A ball bearing sits in an aluminium boss at the front of a motor. Something has to hold its outer ring against the shoulder when the shaft is pushed inward. The datum is the bearing's exposed face.

- Outer ring 47 mm outside, standing 0.15 mm proud of the boss.
- Inner ring 32 mm outside, turning at 2,000 rpm.
- The boss has a recess of 62.3 mm diameter, 1.5 mm deep from its rim, and three M3 threads on a 54 mm circle.
- Thrust: 150 N.
- The winding's insulation begins 9 mm away, and the 3 mm screw heads need part of that.
- Inside a sealed motor, up to about 90 °C.
- 1,000 are needed each year.

A flat ring does the job. I cut it by laser from 2 mm S355, since the outline has no bends and 1,000 a year doesn't call for a press tool. Zinc plating protects it.

The outside is 62 mm, so the recess centres it with 0.15 mm to spare all round and the holes need no fine fit: they are 3.4 mm for M3. The bore is 41 mm. That covers up to 3 mm of the outer ring's width and stays 4.5 mm clear of the turning inner ring.

Because the bearing stands proud, the ring meets it before it meets the boss, and the screws clamp the bearing. The thrust is only 50 N a screw. With the heads on top, the stack is 5 mm high and leaves 4 mm to the insulation.

CAD program (CadQuery, mm):

```python
"""Bearing keeper. Clamps the front bearing's outer ring"""

import cadquery as cq

M3_CLEAR = 3.4
KEEPER_T, KEEPER_OD, KEEPER_ID, KEEPER_PCD = 2, 62, 41, 54

keeper = (
    cq.Workplane("XY")
    .circle(KEEPER_OD / 2)
    .circle(KEEPER_ID / 2)
    .extrude(KEEPER_T)
    .polarArray(KEEPER_PCD / 2, 90, 360, 3)
    .circle(M3_CLEAR / 2)
    .cutThruAll()
)

result = keeper
```
